This piece is the upper half of a robot toy's left forearm. With its lower half it traps the upper arm at one end and the fist at the other. Origin: the elbow's axis, upright, on the joint plane between the halves. The wrist's axis is parallel to it, 35 mm forward and 3 mm outward.

- Upper arm: knuckle 14 mm high, centred on the joint plane, 23.4 mm wide, 8.5 mm bore; 12.2 mm from the axis it steps up to 20 mm high. It swings 90 degrees, from straight behind to outward.
- Fist: tang 14 mm high, 12.2 mm wide, 8.3 mm bore; the hand, 22 mm wide, begins 8.4 mm from the axis. It swings 90 degrees, and folds toward the toy's middle.
- Above each knuckle goes an O-ring, 8 mm bore, 2 mm cord, which must hold a 20 g weapon 19 mm beyond the wrist.
- Lower half: a 2.6 x 8 tapping screw from below on each axis.
- Pull on the fist: 90 N.
- Number: 50,000 a year.

The screws lie on the two axes, so the screw bosses can be the journals too. Each is 8 mm at the joint plane and widens upward by its draft. A 5.6 mm tip, 1.2 mm long, nests in the lower half and keeps the two in line when the fist is pulled.

A flat pad surrounds each journal 8.5 mm above the joint plane, 1.5 mm over the knuckle. It squeezes the 2 mm ring by about a quarter. The weapon asks only 0.2 N x 54 mm = 11 N·mm of the elbow, so friction can hold it and the child can set any angle.

The body is an ABS shell, 11 mm high with 1.6 mm walls, which draws straight off its core. The side walls are cut away where upper arm and fist swing, and the edges that remain are their stops. Two stops lie elsewhere: at the straight elbow the shell's square back end meets the upper arm's step, and at the folded fist the side of the hand meets the shell's front face, which is set back beside the wrist. Three bent lines on top are 0.4 mm deep.

The model, in CadQuery:

```python
"""Forearm top left."""

import math
import cadquery as cq

THIN = 1.6  # the shell's walls
FINE_DRAFT = 0.7  # deep polished shells, ribs and bosses
GAP = 0.3  # between shells that move
STOP_GAP = 0.1  # at a stop face
LINE_W, LINE_DEPTH = 0.6, 0.4  # panel lines
PILOT_D = 2.15
BOSS_D = 5.6
NEST = 1.2
LEAD_IN = 0.3
RING_GAP, RING_SEAT_D = 1.5, 13.2  # between two faces a ring is squeezed about 22%; the mouldings' scatter leaves 13 to 30%
JOURNAL_D = 8
FOREARM_L = 35
WRIST_OFFSET = 3
FORK_HALF = 12
KNUCKLE_HALF_H = 7
ARM_HALF_W = FORK_HALF - GAP
FOREARM_HALF_H, WRIST_R, TANG_R = 11, 8, 6.1
FIST_HALF_W = 11


def inset(points, by):
    """The convex, counterclockwise outline drawn in by one distance."""
    corners = [cq.Vector(x, y) for x, y, _ in points]
    edges = [(b - a).normalized() for a, b in zip(corners, corners[1:] + corners[:1])]
    inward = [cq.Vector(-e.y, e.x) for e in edges]
    result = []
    for k, corner in enumerate(corners):
        n0, n1 = inward[k - 1], inward[k]
        moved = corner + (n0 + n1) * (by / (1 + n0.dot(n1)))
        result.append((moved.x, moved.y, max(points[k][2] - by, 0)))
    return result


def block(points, height):
    """The convex outline of (x, y, corner radius), extruded from z = 0 with draft; its first corner is sharp."""
    corners = [cq.Vector(x, y) for x, y, _ in points]
    outline = cq.Workplane("XY").moveTo(corners[0].x, corners[0].y)
    for k in range(1, len(points)):
        corner, radius = corners[k], points[k][2]
        if not radius:
            outline = outline.lineTo(corner.x, corner.y)
            continue
        back = (corners[k - 1] - corner).normalized()
        on = (corners[(k + 1) % len(corners)] - corner).normalized()
        half = math.acos(back.dot(on)) / 2
        leg = radius / math.tan(half)
        start, end = corner + back * leg, corner + on * leg
        crown = corner + (back + on).normalized() * (radius / math.sin(half) - radius)
        outline = outline.lineTo(start.x, start.y).threePointArc((crown.x, crown.y), (end.x, end.y))
    return outline.close().extrude(height, taper=FINE_DRAFT)


WRIST = (-FOREARM_L, -WRIST_OFFSET)
FIST_STOP_X = FIST_HALF_W + STOP_GAP - FOREARM_L
FOREARM = [(FORK_HALF, WRIST[1] + WRIST_R, 0), (WRIST[0] - WRIST_R, WRIST[1] + WRIST_R, WRIST_R),
           (WRIST[0] - WRIST_R, WRIST[1] - WRIST_R, 7.5), (-26, -FORK_HALF, 20), (FORK_HALF, -FORK_HALF, FORK_HALF)]
# the part beside the fist, which runs into the rest
SHOULDER = [(FORK_HALF, 1, 0), (FORK_HALF, FORK_HALF, 0.5), (FIST_STOP_X, FORK_HALF, 0.5), (FIST_STOP_X, 1, 0)]


def forearm_body(depth=0.0):
    """About the elbow, the wrist toward -x."""
    height = FOREARM_HALF_H - depth
    return block(inset(FOREARM, depth), height).union(block(inset(SHOULDER, depth), height))


half = forearm_body()

# panel lines
side = LINE_W / 2 * math.hypot(2, 13) / 13
for x in (-12, -17, -22):
    line = (
        cq.Workplane("XY", origin=(0, 0, FOREARM_HALF_H - LINE_DEPTH))
        .polyline([(x - side, -13), (x + side, -13), (x - 2 + side, 0), (x + side, 13), (x - side, 13), (x - 2 - side, 0)])
        .close()
        .extrude(LINE_DEPTH)
    )
    half = half.cut(line)

half = half.cut(forearm_body(THIN))

# the walls end where upper arm and fist meet them
elbow = ARM_HALF_W + STOP_GAP + 0.1
tang = TANG_R + STOP_GAP + 0.05
wrist = [(WRIST[0] + x, WRIST[1] + y, 0) for x, y in [(-12, -tang), (0, -tang), (tang, 0), (tang, 9), (-12, 9)]]
for points in (
    [(-elbow, -15, 0), (15, -15, 0), (15, 0, 0), (-elbow, 0, 0)],
    [(-8, -15, 0), (15, -15, 0), (15, 15, 0), (-8, 15, 0)],
    wrist,
):
    half = half.cut(block(points, KNUCKLE_HALF_H + GAP))

# pads for the friction rings, and screw bosses whose tips nest in the tubes of the other half
pad_r, pad_z, pad_root = (RING_SEAT_D + 1) / 2, KNUCKLE_HALF_H + RING_GAP, FOREARM_HALF_H - 1
draft = math.tan(math.radians(FINE_DRAFT))
boss = [
    (0, -NEST),
    (BOSS_D / 2 - LEAD_IN, -NEST),
    (BOSS_D / 2, LEAD_IN - NEST),
    (BOSS_D / 2, 0),
    (JOURNAL_D / 2, 0),
    (JOURNAL_D / 2 + pad_z * draft, pad_z),
    (pad_r, pad_z),
    (pad_r + (pad_root - pad_z) * math.tan(math.radians(3)), pad_root),
    (0, pad_root),
]
floor = FOREARM_HALF_H - THIN
pilot = [(0, -NEST), (PILOT_D / 2, -NEST), (PILOT_D / 2 - (floor + NEST) * draft, floor), (0, floor)]
for x, y in [(0, 0), WRIST]:
    axis = cq.Workplane("XZ", origin=(x, y, 0))
    half = half.union(axis.polyline(boss).close().revolve(360, (0, 0), (0, 1), combine=False))
    axis = cq.Workplane("XZ", origin=(x, y, 0))
    half = half.cut(axis.polyline(pilot).close().revolve(360, (0, 0), (0, 1), combine=False))

result = half
```
